The knee of a milling machine slides up and down a dovetail on the column. On one side a gap is left for a strip that takes up play and wear.
- The column's dovetail is 33 mm high. Its flank leans at 55 degrees to the way face, up to a blunt edge over the last 3 mm. It is ground cast iron, oiled each shift.
- The knee's wall faces 23 mm of that height at the same slant. Measured parallel to the way face, the gap is 12 mm at the knee's top and closes by 1:75 over 324 mm.
- Two M8 screws with 18 mm heads hold the strip's ends, 8 mm inside the knee's top and bottom. Turning them shifts it lengthwise.
- A clamp screw with a 7 mm tip presses on it parallel to the way face, 150 mm below the top and 17 mm up from the dovetail's root.
- The table's feed pushes sideways with 2,000 N.
- One per machine, 200 a year.

The strip is a wedge with the gap's own taper, so it bears along its whole length wherever it stands. It is 308 mm long, to fit between the screw heads. Parallel to the way face it measures 11.85 mm at the top and 7.75 mm at the bottom, which leaves 0.04 mm for oil.

It is 32.5 mm high in a 33 mm way, so its edges stay free and only the flanks carry. Sideways, 2,000 N press on about 8,600 mm² of slanting face: 2,000 / sin 55° / 8,600 = 0.3 MPa on average. Oiled cast iron runs well on cast iron at that pressure, and the strip is milled to its taper and slant, then ground.

The clamp's tip would skid on the slanting back. It presses instead on the flat floor of a pocket, 4.5 mm from the sliding face at mid-height. The slant thins this to 1.7 mm at the pocket's edge nearer the way face, where the column's flank backs the iron. The pocket is 24 mm long for a 7 mm tip, which gives the strip 8.5 mm of room each way. The top screw meets the end of its hole after 6 mm, so the strip takes up 6 / 75 = 0.08 mm of play.

The part in CadQuery (millimetres):

```python
"""Knee gib, drawn upside down: z = 0 is the knee's top, and z runs down."""

from math import radians, tan
import cadquery as cq

FLANK = 1 / tan(radians(55))  # dovetails of 55 degrees
GIB_THICK, GIB_TAPER, GIB_INSET, GIB_SEAT = 12, 1 / 75, 8, 4.5
WAY_HIGH = 33
WAY_LENGTH = 324
SEAT_Y, SEAT_Z = 17, 150


def section(z):
    """The gib's leaning outline at z below the knee's top, thinner as z grows."""
    low, high = 0.3, WAY_HIGH - 0.2
    near, far = 0.04, GIB_THICK - z * GIB_TAPER
    corners = [(near, low), (far, low), (far, high), (near, high)]
    return [(y * FLANK + x, y) for x, y in corners]


def make_knee_gib():
    gib = (
        cq.Workplane("XY", origin=(0, 0, GIB_INSET))
        .polyline(section(GIB_INSET))
        .close()
        .workplane(offset=WAY_LENGTH - 2 * GIB_INSET)
        .polyline(section(WAY_LENGTH - GIB_INSET))
        .close()
        .loft(ruled=True)
    )
    # A round-ended seat, open to the outer face
    seat = (
        cq.Workplane("YZ", origin=(SEAT_Y * FLANK + GIB_SEAT, SEAT_Y, SEAT_Z))
        .slot2D(24, 8, 90)
        .extrude(15)
    )
    return gib.cut(seat)


result = make_knee_gib()
```
